A switch pole in a distribution board carries a paper label, 30 × 11 mm, on its front. The part wanted here protects the label, lets it be read, and swings down so that an electrician can change it without tools.

Positions are from the pole's centre, the rail face and the rail's centre line.

- Two pivots on the housing, 1.0 mm in diameter and 0.6 mm long, stand outward from faces 16.4 mm each side of centre. They lie 54.5 mm forward at height −20.9 mm, and their tips are chamfered by 0.2 mm. The faces end 1.9 mm behind and above the pivots' centres, where the housing widens again.
- Behind each pivot, a nub 1.1 mm wide and 0.15 mm high runs straight back on the same face. It must hold the part both shut and open at 90°.
- The housing's front is bowed, 57 mm forward at mid-height and 56 mm at its lower edge, which is rounded to a radius of 1.5 mm.
- The next pole starts 17.8 mm from centre. Up to 60 mm forward, the lowered handle needs the space above height −8 mm, and the board's window ends at −23 mm.
- Pushed on by hand, once; 200,000 a year.

The label has to be read through the part, and the part has to flex over its pivots, so I mould it in clear polycarbonate. It is a shallow tray 35 mm wide with 1.2 mm walls. A ledge along the bottom carries the label, with 11.1 mm of height above it.

An ear at each end has a 1.2 mm hole for the 1.0 mm pivot. The ears sit 0.1 mm closer than the housing's faces on each side, so they always press on the nubs. Slits 1.2 mm wide and 1.8 mm high part each ear from the ledge and let it spread.

A ramped groove leads each pivot to its hole. It is 0.3 mm deep at the hole, so the ear spreads 0.4 mm at most instead of 0.7. The same groove takes the nub when the cover is shut. A second groove at right angles takes it at 90°. Both are deeper than the 0.15 mm nub, which therefore presses on their edges and not on the floor.

The model, in build123d:

```python
"""Label cover."""

from math import radians, tan
from build123d import *

RIB = 1.2
DRAFT = 0.6
PLAY = 0.2
SLOPE = tan(radians(DRAFT))
SHOULDER, NOSE_FRONT, NOSE_SAG, NOSE_H = -44, -57, 1, 22.5  # DIN 43880 nose, 45 high
CAP_TAIL = -41.3
PIVOT_Y = -54.5
PIVOT_Z = -20.9
PIVOT_D = 1.2
EAR_R = 1.6
COVER_X = 17.5
COVER_T = 1.2
COVER_TOP = -9
COVER_FRONT = -59
COVER_SLIT = 1.8
GROOVE_W = 1.1
GROOVE_DEPTH = 0.3
ADD, CUT = Mode.ADD, Mode.SUBTRACT


def area(u0, u1, v0, v1, mode=ADD):
    """A rectangle between its limits, in the open sketch."""
    with Locations(((u0 + u1) / 2, (v0 + v1) / 2)):
        Rectangle(abs(u1 - u0), abs(v1 - v0), mode=mode)


def discs(centres, radius, mode=ADD):
    with Locations(*centres):
        Circle(radius, mode=mode)


def nose(front=0, top=0):
    """The bowed side view of the nose, set in from its front and its top."""
    edge = NOSE_FRONT + NOSE_SAG + front
    z0, z1 = (NOSE_H - top + (y - SHOULDER) * SLOPE for y in (edge, CAP_TAIL))
    with BuildSketch() as view:
        with BuildLine():
            ThreePointArc((edge, z0), (NOSE_FRONT + front, 0), (edge, -z0))
            Polyline((edge, -z0), (CAP_TAIL, -z1), (CAP_TAIL, z1), (edge, z0))
        make_face()
    return view.sketch


def cover_section(inset):
    with BuildSketch() as section:
        Polygon((COVER_FRONT + 1.5 + inset, PIVOT_Z - EAR_R), (PIVOT_Y, PIVOT_Z - EAR_R), (PIVOT_Y, COVER_TOP - inset),
                (COVER_FRONT - 0.2 + inset, COVER_TOP - inset), align=None)
        fillet(section.vertices().sort_by(Axis.X)[0], 1.9 - inset)
    return section.sketch


with BuildPart() as cover:
    with BuildSketch(Plane.YZ):
        add(cover_section(0))
        add(nose(top=-0.5), mode=CUT)
    extrude(amount=COVER_X, both=True)
    with BuildSketch(Plane.YZ):  # room for the label
        add(cover_section(COVER_T))
    extrude(amount=COVER_X - COVER_T, both=True, mode=CUT)
    with BuildSketch(Plane.YZ):  # the ledge on which it stands
        add(cover_section(0))
        area(COVER_FRONT, PIVOT_Y, -NOSE_H, COVER_T - NOSE_H, Mode.INTERSECT)
        add(nose(top=-0.5), mode=CUT)
    extrude(amount=COVER_X - COVER_T - RIB, both=True)
    with BuildSketch(Plane.XZ):  # slits let the ears spread
        area(COVER_X - COVER_T - RIB, COVER_X - COVER_T, -NOSE_H, COVER_SLIT - NOSE_H)
        mirror(about=Plane.YZ)
    extrude(amount=-COVER_FRONT, mode=CUT)
    with BuildSketch(Plane.YZ.offset(COVER_X - COVER_T), Plane.YZ.offset(-COVER_X)):
        area(NOSE_FRONT, PIVOT_Y, PIVOT_Z - EAR_R, PIVOT_Z + EAR_R)
        discs([(PIVOT_Y, PIVOT_Z)], EAR_R)
        discs([(PIVOT_Y, PIVOT_Z)], PIVOT_D / 2, CUT)
    extrude(amount=COVER_T)
    floor = COVER_X - COVER_T + GROOVE_DEPTH
    with BuildSketch(Plane.XY.offset(PIVOT_Z)):  # ramped grooves lead the pivots in, and take the nubs when it is shut
        Polygon((0, PIVOT_Y), (floor, PIVOT_Y), (floor, PIVOT_Y + 1), (floor + PLAY, PIVOT_Y + EAR_R),
                (0, PIVOT_Y + EAR_R), align=None)
        mirror(about=Plane.YZ)
    extrude(amount=GROOVE_W / 2, both=True, mode=CUT)
    with Locations((0, PIVOT_Y, PIVOT_Z - EAR_R)):  # these take them when it is open
        Box(2 * floor, GROOVE_W, 2 * EAR_R, mode=CUT)

result = cover.part
```
